The fork of a toddler's tricycle turns in the frame's head tube, 42 mm outside and 39 mm inside, and this piece guides it at the tube's lower end. Measured from that end, a painted steel stem of 25.14 mm runs through the middle, a plastic mudguard collar that turns with the stem thrusts upwards against the piece 2.5 mm below, with a gate stub 0.5 mm high at 16.4 mm radius, and the tube has a 6 mm half-round notch at the rear and 40 mm of free depth. It sees 75 N of thrust and briefly 600 N sideways, at 5 to 35 °C and sometimes in the wet, and we need 60,000 a year.

The job is slow turning under modest load, perhaps wet, so a moulded HDPE ring does it without grease or balls. It presses into the tube with 0.08 mm of interference on a short land 2.6 mm long; the rest tapers away for draft. That fit can vanish in the cold, so a 2.5 mm flange, shut in between tube and collar, keeps the bush in place, and a half-round key in the tube's notch stops it from turning.

The bore is 25.8 mm, so paint and the squeeze of the press fit cannot make the steering bind. It guides over 14 mm: 600 N / (25 × 14) = 1.7 MPa on average, and more at the narrow lower end until it beds in. Eight pockets from below leave walls of about 2 mm in place of a thick ring that would sink. The ribs between them stand 0.7 mm back from the thrust face, so the collar's gate stub passes underneath.

The part in FreeCAD (millimetres):

```python
"""Head bush. Its ribs stand back from the thrust face, so that the mudguard's gate passes under them.

z = 0 is the thrust face, 2.5 mm below the tube's end; z runs up into the tube, and +x points to the rear.
"""

from math import radians, tan
import FreeCAD as App
import Part
from FreeCAD import Vector

TUBE_WALL = 1.2
PLAY = 0.3
TIGHT = 0.08
LAND, DRAFT = 2.6, 0.8  # a moulded seat locates on a short land without draft
HEAD_D = 42
HEAD_WALL = 1.5
KEY_D = 6
BUSH_FLANGE, BUSH_L, BUSH_RELIEF = 2.5, 19, 5
BUSH_PLAY = 0.8  # on the bare stem; the powder coat and the press fit take about 0.2 mm of it
FORK_D = 25
GATE_ROOM = 0.7

ORIGIN, Z = Vector(0, 0, 0), Vector(0, 0, 1)


def turned(points):
    """An outline of (radius, z), revolved about z."""
    outline = [Vector(r, 0, z) for r, z in points]
    face = Part.Face(Part.makePolygon(outline + outline[:1]))
    return face.revolve(ORIGIN, Z, 360)


def sector(inner, outer, start, end, height, draft):
    """A ring sector on z = 0, whose four walls lean inwards by the draft angle."""
    lean = height * tan(radians(draft))
    ring = Part.makeCone(outer, outer - lean, height).cut(
        Part.makeCone(inner, inner + lean, height)
    )
    reach = outer + 5
    side = Part.Face(Part.makePolygon([
        Vector(0, 0, 0),
        Vector(0, reach, 0),
        Vector(0, reach, height),
        Vector(0, lean, height),
        Vector(0, 0, 0),
    ])).extrude(Vector(reach, 0, 0))
    other_side = side.mirror(ORIGIN, Vector(0, 1, 0))
    return ring.common(side.rotated(ORIGIN, Z, start)).common(other_side.rotated(ORIGIN, Z, end))


def tube_key(seat, z):
    """A half-round key beside a flange, for the notch in a tube's end."""
    r = (KEY_D - PLAY) / 2
    x = seat - 1
    a, m, b = Vector(x, r, z), Vector(x, 0, z + r), Vector(x, -r, z)
    outline = Part.Wire([Part.Arc(a, m, b).toShape(), Part.LineSegment(b, a).toShape()])
    return Part.Face(outline).extrude(Vector(TUBE_WALL + 0.8, 0, 0))


BUSH_SEAT = (HEAD_D + TIGHT) / 2 - HEAD_WALL
BUSH_POCKETS = (FORK_D / 2 + 2.5, BUSH_SEAT - 1.8)


def steering_bush():
    """A full ring, pressed into the head tube. Its mouth is relieved for 5 mm, and the bore guides the stem above that."""
    seat, bore = BUSH_SEAT, (FORK_D + BUSH_PLAY) / 2
    flange = (HEAD_D + 0.4) / 2
    bush = turned([
        (bore + 0.4, 0),
        (flange, 0),
        (flange - BUSH_FLANGE * tan(radians(1)), BUSH_FLANGE),
        (seat, BUSH_FLANGE),
        (seat, BUSH_FLANGE + LAND),
        (seat - 0.25, BUSH_L - 2),
        (seat - 0.6, BUSH_L),
        (bore + 0.14, BUSH_L),
        (bore, BUSH_RELIEF),
        (bore + 0.3, BUSH_RELIEF - 0.5),
    ]).fuse(tube_key(seat, BUSH_FLANGE))
    pocket = sector(*BUSH_POCKETS, 3, 42, BUSH_L - 2, DRAFT)
    for i in range(8):
        bush = bush.cut(pocket.rotated(ORIGIN, Z, i * 45))
    return bush


gate = Part.makeCylinder(BUSH_POCKETS[1], GATE_ROOM).cut(
    Part.makeCylinder(BUSH_POCKETS[0], GATE_ROOM)
)

result = steering_bush().cut(gate).removeSplitter()
Part.show(result)
```
